- Closes one slot of a motor's stator, so that the wires cannot work out through the slot's mouth into the air gap.
- The slot runs the length of a 60 mm steel core. At its inner end it is 4 mm wide and widens outward; its mouth to the bore is 2 mm wide.
- Paper 0.25 mm thick lines both sides and stands 2.5 mm out of the core at each end.
- The wires need all but the first 1.2 mm of the slot's depth. The end turns begin 3 mm from the core.
- It sits in an alternating magnetic field at 300 Hz, in warm oil mist; a protector cuts the motor off at 150 °C.
- It is pushed in endways after winding, then varnished.
- 24 in each motor: 12,000 a year.

A metal strip here would carry eddy currents and heat up, so the wedge is glass-fibre pultrusion. Its fibres run lengthways, which makes it stiff enough to be pushed the whole length of the slot.

Between the liners the slot is 3.5 mm wide. The strip is 3.4 mm, so it slides in and still overlaps the 2 mm mouth by 0.7 mm on each side. At 1 mm thick it stays inside the depth that the wires can spare.

The length is 65 mm, flush with both ends of the liner: the wires stay covered where they leave the steel, and 0.5 mm is left before the end turns. Strip of this section only has to be sawn to length, which suits 12,000 a year without a tool. The varnish holds it.

CAD program (OpenSCAD, mm):

```openscad
// Slot wedge.

$fn = 96;

CORE_H = 60;
LINER_CUFF = 2.5;
WEDGE = [1, 3.4];

thick = WEDGE[0];
wide = WEDGE[1];

translate([0, -wide / 2, 0])
    cube([thick, wide, CORE_H + 2 * LINER_CUFF]);
```
